- Cuts the beam of a slotted light sensor once per turn, so that a spindle finds its zero. The spindle turns at 600 rpm.
- Datum: turning axis, and the flat top of the collar that it lies on.
- Collar: 8 mm across, with a pilot 6.8 mm across and 0.8 mm high; one flat on the pilot, 3.05 mm from the axis. A gasket is clamped on the pilot's top and must not touch the flag.
- Sensor: slot from 1.2 mm below the datum face to 4.8 mm above it. The beam passes 10.3 mm from the axis, and its farthest corner lies at 10.96 mm.
- Fixed walls stand 11.5 mm from the axis on two sides.
- The angle must stay put when the hose fitting above is changed.
- 400 pieces a year.

Between the beam's far corner at 10.96 mm and the walls at 11.5 mm there is little choice: the flag reaches 11 mm, covers the whole beam and runs 0.5 mm clear. Its end is an arc about the axis, so that its corners reach no farther than its middle; those of a square end would reach 11.13 mm and leave 0.37 mm.

It is flat, so I cut it by laser from 0.6 mm stainless spring strip. That stays 0.2 mm below the pilot's top, clear of the gasket, and springs back if a finger catches it. The middle is an 8.6 mm disc with a D-shaped hole. The hole has 0.06 mm of play all round, and its flat keys the angle; a bond takes up the play. The arm is 3.4 mm wide, about 19 degrees at the beam.

The part in OpenSCAD (millimetres):

```openscad
// Home flag.

$fn = 96;

FLAG_PILOT_D = 6.8;
FLAG_FLAT_R = 3.05;
FLAG_PLAY = 0.06;
FLAG_T = 0.6;
FLAG_D = 8.6;
FLAG_W = 3.4;
FLAG_REACH = 11;  // its tip sweeps the whole of the sensor's beam, 0.5 mm clear of the fixed walls

// A circle with one flat, which faces +x.
module d_shape(d, flat_r) {
    difference() {
        circle(d = d);
        translate([flat_r, -d / 2]) square(d);
    }
}

module flag() {
    linear_extrude(FLAG_T)
        difference() {
            intersection() {
                union() {
                    circle(d = FLAG_D);
                    translate([0, -FLAG_W / 2]) square([FLAG_REACH, FLAG_W]);
                }
                circle(FLAG_REACH);
            }
            d_shape(FLAG_PILOT_D + 2 * FLAG_PLAY, FLAG_FLAT_R + FLAG_PLAY);
        }
}

flag();
```
